One side of a robot's welded boom. Positions are mm forward of the tilt pivot, then mm above the slide line. A 12.7 mm aluminium floor is welded along its foot, at -55, from -673 to 763. A tail crosspiece meets its end at -673 with M6 screws at heights -40, 20 and 80 and a 6 mm pin at 50. Outside sit a cylinder (M8 at -366 and -74, heights 96.5 and -31.5), a valve block (M8 at -604.5 and -519.5, height 68), a chain idler (M8 at 209.2 and 269.2, height 0) and its thrust block at 156.2 (M8 at heights ±13, 10 mm dowel between). On the same face, a cable cleat takes M4 at 246.5 and 277.5, height 81. A post stands on top at 198, height 125, with an M6 screw. The wall takes 2.15 kN m of bending, and the idler thrusts with 7.4 kN. Two a year.

The wall is a beam and a mounting plate in one. I cut it by laser from 12.7 mm 6061-T6, which welds to the aluminium floor. It needs no pattern, which suits two a year.

It is 180 mm deep over its middle, where 2.15 kN m gives about 31 MPa. That is low enough for metal softened by welding. The top edge falls toward both ends, where less depth is needed, and large radii join the slopes.

The thickness gives each M8 hole 1.6 diameters of thread. The screws reach 9 to 12.3 mm into it, so the shortest, at the thrust block, has 1.1 diameters. At the plate's full strength that strips at about 29 kN, well over the 17 kN or so of tightening an 8.8 screw. Near the floor's weld the metal has only about half that strength. The cylinder's lower screws still hold about 21 kN there, but the thrust block's lower one, 29 mm above the floor, may strip at 15 kN. The thrust block's screws must therefore be 50 mm long, not 45, to fill the thread and hold 21 kN too. Then no nuts are needed inside the boom. The thickness also leaves room for M6 threads in the tail and top edges. If the dowel alone takes the idler's thrust, it bears on the plate with 58 MPa.

Holes are drilled in a jig after welding, so distortion does not move them. Cut edges are broken by 0.3 mm for people's hands.

CAD program (CadQuery, mm):

```python
"""Near wall."""

from math import pi, radians, sin, tan
import cadquery as cq

PLATE = 12.7
EDGE_BREAK = 0.3  # on cut edges that a hand meets
DOWEL_D = 10
WALL_FOOT = -55
WALL_TOP = 125
TAIL_TOP = 98
TAIL_Y = -673
TAIL_FACE = -717
WALL_SCREWS_Z = (-40, 20, 80)
MID_STRIP_Y = 198
CLEAT_AT, CLEAT_LONG, CLEAT_WIDE = (262, 81), 45, 14
PIN_D = 6
PIN_L = 24
WALL_PIN_Z = 50
PIN_DEPTH = PIN_L / 2 + 1
MANIFOLD_SCREWS = [(-42.5, -27), (42.5, -27)]
WRIST_VALVE_AT = (-562, 95)
MITRE_BACK = 44
CHAIN_PITCH = 12.7
SPROCKET_TEETH = 16
SPROCKET_Y = TAIL_FACE - MITRE_BACK
SPROCKET_R = CHAIN_PITCH / 2 / sin(pi / SPROCKET_TEETH)
IDLER_PITCHES = 86
FORK_SCREWS = (-122, -62)
JACK_X = -175
JACK_SCREWS = (-13, 13)
IDLER_Y = SPROCKET_Y + IDLER_PITCHES * CHAIN_PITCH
CAP_WALL = 28
WRIST_STROKE, CYLINDER_Y = 240, -220
WRIST_PISTON = 24  # the long piston stops the hand 5 degrees past its range, before it meets the carrier
FOOT_SET = 14
FOOT_EARS = (-64, 64)
CYLINDER_HALF = (WRIST_STROKE + WRIST_PISTON) / 2 + CAP_WALL
PITCH = {3: 0.5, 4: 0.7, 5: 0.8, 6: 1, 8: 1.25, 10: 1.5, 12: 1.75, 16: 2}


def outline(plane, points):
    """A closed profile through corners (u, v, radius), from a sharp first corner."""
    corners = [cq.Vector(u, v) for u, v, r in points]
    profile = plane.moveTo(corners[0].x, corners[0].y)
    for k in range(1, len(points)):
        here, r = corners[k], points[k][2]
        if not r:
            profile = profile.lineTo(here.x, here.y)
            continue
        a = (corners[k - 1] - here).normalized()
        b = (corners[(k + 1) % len(points)] - here).normalized()
        reach = r / tan(a.getAngle(b) / 2)
        start, end = here + a * reach, here + b * reach
        profile = profile.lineTo(start.x, start.y).tangentArcPoint((end.x, end.y), relative=False)
    return profile.close()


def bore(plane, section):
    """A blind hole along the plane's y axis, from (radius, depth) corners, ending in the drill's point."""
    r, depth = section[-1]
    points = [(0, 0), (section[0][0], 0), *section, (0, depth + r / tan(radians(59)))]
    return cq.Workplane(plane).polyline(points).close().revolve(360, (0, 0, 0), (0, 1, 0))


def tap(plane, d, depth):
    """A blind tapped hole: the thread, then the rest of its drilling."""
    r = round(d - PITCH[d], 1) / 2
    return bore(plane, [(d / 2, depth), (r, depth), (r, depth + 3 * PITCH[d])])


def tail_plane(z):
    return cq.Plane(origin=(0, TAIL_Y, z), xDir=(1, 0, 0), normal=(0, 0, 1))


FOOT_BOLTS = [(CYLINDER_Y + k * (CYLINDER_HALF - FOOT_SET), SPROCKET_R + z) for k in (-1, 1) for z in FOOT_EARS]
CLEAT_SCREWS = [(CLEAT_AT[0] + k * (CLEAT_LONG - CLEAT_WIDE) / 2, CLEAT_AT[1]) for k in (-1, 1)]

corners = [(TAIL_Y, WALL_FOOT, 0), (785, WALL_FOOT, 30), (800, 76, 70), (230, WALL_TOP, 300), (-260, WALL_TOP, 300), (TAIL_Y, TAIL_TOP, 0)]
wall = outline(cq.Workplane("YZ", origin=(-PLATE / 2, 0, 0)), corners).extrude(PLATE)
wall = wall.faces("<X or >X").edges().chamfer(EDGE_BREAK)

mounts = (
    [(WRIST_VALVE_AT[0] + y, WRIST_VALVE_AT[1] + z) for y, z in MANIFOLD_SCREWS]
    + [(IDLER_Y + y, 0) for y in FORK_SCREWS]
    + [(IDLER_Y + JACK_X, z) for z in JACK_SCREWS]
    + FOOT_BOLTS
)
wall = (
    wall.copyWorkplane(cq.Workplane("YZ", origin=(PLATE / 2, 0, 0)))
    .pushPoints(CLEAT_SCREWS)
    .hole(4)
    .pushPoints(mounts)
    .hole(8)
    .pushPoints([(IDLER_Y + JACK_X, 0)])
    .hole(DOWEL_D)
)

wall = wall.cut(bore(tail_plane(WALL_PIN_Z), [(PIN_D / 2, PIN_DEPTH)]))
for z in WALL_SCREWS_Z:
    wall = wall.cut(tap(tail_plane(z), 6, 19))
wall = wall.cut(tap(cq.Plane(origin=(0, MID_STRIP_Y, WALL_TOP), xDir=(1, 0, 0), normal=(0, 1, 0)), 6, 15))

result = wall
```
